Needed: 8,000 covers a year for the sides of a delivery robot's base, two on each robot. They hide the drive wheels, and come off first for service. Datum: the robot's middle on the floor; x outward, y along.

- Skin line: x 210 in the middle, crowned to a 4,000 mm radius, and drawn in by 7 mm from z 150 to z 30, flush with the end skirts.
- End skirts stop at y ±140. The cover above starts at z 211.
- M4 nuts behind steel faces: x 198.5, z 63 and x 206, z 204, both at y 0. The lower face is a rail's, z 44 to 72, and runs to y ±108; beyond y ±88 it starts at z 38.
- Deck edge: x 201 at y ±100, z 190 to 195.
- Screw heads at y ±132, z 204 reach x 204.
- Shoes and trolleys push with up to 200 N. Door sills are 20 mm high.

The cover must come off quickly, match its neighbours and take kicks. I mould it in PC-ABS for toughness, with a 3 mm wall. At y ±132 that wall still clears the neighbours' screw heads by about 1 mm.

Two screws hold it, both on the middle line and driven from outside. The lower steel face lies well inside the skin, so a moulded well reaches in to x 198.5 and seats on it, and the screw's head disappears. The upper well is shallow, as its face lies just behind the wall. Both have a 2 mm floor under the head.

With screws only in the middle, a push near either end would bend the wall inward. Two upright ribs at y ±100 stop about 0.5 mm short of the deck's edge and bear on it when someone pushes. They back only the top of the wall. A shoe pushes lower, and near an end it bends the wall in until it meets the rail, which lies 1 to 4 mm behind it at y ±108. At the rail's height, the last 32 mm beyond it have nothing behind them. Whether 200 N marks the skin is to be tested, at the lower corners too. The lower edge, 30 mm up, clears the sills. The piece is symmetrical end to end, so it fits both sides.

The model, in build123d:

```python
"""Side skirt."""

import math
from functools import cache
from build123d import *

WIDTH = 420
LENGTH = 490
SIDE_R, END_R, CORNER_R = 4000, 1800, 74
WALL, SEAM = 3, 0.6  # all mouldings; gap between two of them
RIB, RIB_DRAFT = 1.6, 0.6
WELL_D, WELL_FLOOR, WELL_DRAFT = 8.6, 2, 1.5  # screw wells
CLEAR = {3: 3.4, 4: 4.5, 5: 5.5, 6: 6.6, 8: 9}  # ISO 273 clearance holes
SKIRT_Z0, SKIRT_KNEE, SKIRT_Z1 = 30, 150, 210
SKIRT_TUCK, SKIRT_SPLIT = 7, 140
SKIRT_SCREW_Z = (63, 204)
DECK_Z = 190
DECK_INSET = 8
SKIRT_RAIL_X = 198.5
X, Y, Z = Vector(1, 0, 0), Vector(0, 1, 0), Vector(0, 0, 1)
SIDES = (1, -1)
FAR = 1200
CUT, KEEP = Mode.SUBTRACT, Mode.INTERSECT
ON_BASE = (Align.CENTER, Align.CENTER, Align.MIN)


def tan(degrees):
    return math.tan(math.radians(degrees))


def facing(point, way, across=None):
    """The place whose z axis points along way."""
    return Location(Plane(point, x_dir=across, z_dir=way))


def block(xs, ys, zs, mode=Mode.ADD):
    """A box between two values on each axis; None runs right through."""
    spans = [span or (-FAR, FAR) for span in (xs, ys, zs)]
    with Locations(tuple(sum(span) / 2 for span in spans)):
        Box(*(abs(b - a) for a, b in spans), mode=mode)


def rounds(points, way, d, length, draft=0, mode=Mode.ADD):
    """Bosses, pins or holes that start at the points with diameter d, and widen along way by the draft."""
    with Locations(*[facing(point, way) for point in points]):
        if draft:
            Cone(d / 2, d / 2 + length * tan(draft), length, align=ON_BASE, mode=mode)
        else:
            Cylinder(d / 2, length, align=ON_BASE, mode=mode)


def ribs(tips, way, along, length, depth, t=RIB):
    """Drafted ribs whose free edges lie at the tips, and which grow along way into a wall."""
    for tip in tips:
        with BuildSketch(Plane(tip, x_dir=along, z_dir=way)) as edge:
            Rectangle(length, t)
        extrude(edge.sketch, depth, taper=-RIB_DRAFT)


def well(floor, way, length, depth):
    """Sinks screw wells into a form. floor: the points where they seat; depth: how far inside the skin the form lies."""
    rise = WELL_FLOOR * (1 - depth / WALL)
    rounds([Vector(point) + way * rise for point in floor], way, WELL_D + 1.4 * depth, length, WELL_DRAFT, CUT)


SIDE_CENTRE, END_CENTRE = Vector(WIDTH / 2 - SIDE_R, 0), Vector(0, LENGTH / 2 - END_R)


def corner_centre():
    """Centre of the corner arc that is tangent to the crowns of side and end."""
    a, b, between = SIDE_R - CORNER_R, END_R - CORNER_R, END_CENTRE - SIDE_CENTRE
    along = (a * a - b * b + between.length**2) / (2 * between.length)
    return SIDE_CENTRE + between.normalized() * along + Z.cross(between.normalized()) * math.sqrt(a * a - along * along)


CORNER = corner_centre()


@cache
def plan(inset):
    r = CORNER_R - inset
    side, end = (CORNER + (CORNER - centre).normalized() * r for centre in (SIDE_CENTRE, END_CENTRE))
    tip = CORNER + (X + Y).normalized() * r
    with BuildSketch() as shape:
        with BuildLine():
            for s in SIDES:
                ThreePointArc((s * side.X, -side.Y), (s * (WIDTH / 2 - inset), 0), (s * side.X, side.Y))
                ThreePointArc((-end.X, s * end.Y), (0, s * (LENGTH / 2 - inset)), (end.X, s * end.Y))
                for t in SIDES:
                    ThreePointArc(*[(s * point.X, t * point.Y) for point in (side, tip, end)])
        make_face()
    return shape.sketch


@cache
def hull(*rows):
    """The plan lofted through rows of (height, inset)."""
    with BuildPart() as form:
        for z, inset in rows:
            with BuildSketch(Plane.XY.offset(z)):
                add(plan(inset))
        loft(ruled=True)
    return form.part


@cache
def skirt_form(depth):
    with BuildPart() as form:
        for z in (SKIRT_Z0 - 10, (SKIRT_Z0 - 10 + SKIRT_KNEE) / 2, SKIRT_KNEE):  # it curves in toward the floor
            with BuildSketch(Plane.XY.offset(z)):
                add(plan(depth + SKIRT_TUCK * ((SKIRT_KNEE - z) / (SKIRT_KNEE - SKIRT_Z0)) ** 2))
        loft()
        add(hull((SKIRT_KNEE, depth), (SKIRT_Z1 + 10, depth)))
    return form.part


SIDE_SKIRT_SEATS = [(SKIRT_RAIL_X, 0, SKIRT_SCREW_Z[0]), (WIDTH / 2 - WALL - 1, 0, SKIRT_SCREW_Z[1])]


@cache
def side_skirt_form(depth):
    with BuildPart() as form:
        add(skirt_form(depth))
        well(SIDE_SKIRT_SEATS, X, 20, depth)
    return form.part


half = SKIRT_SPLIT - SEAM / 2
with BuildPart() as skirt:
    ribs([(WIDTH / 2 - DECK_INSET - 0.8, y, DECK_Z - 20) for y in (-100, 100)], X, Z, 70, 10)  # bear on the deck's edge
    add(skirt_form(WALL - 1), mode=KEEP)
    add(side_skirt_form(0) - side_skirt_form(WALL))
    block((0, FAR), (-half, half), (SKIRT_Z0, SKIRT_Z1), KEEP)
    rounds([(0, 0, z) for z in SKIRT_SCREW_Z], X, CLEAR[4], WIDTH, mode=CUT)

result = skirt.part
```
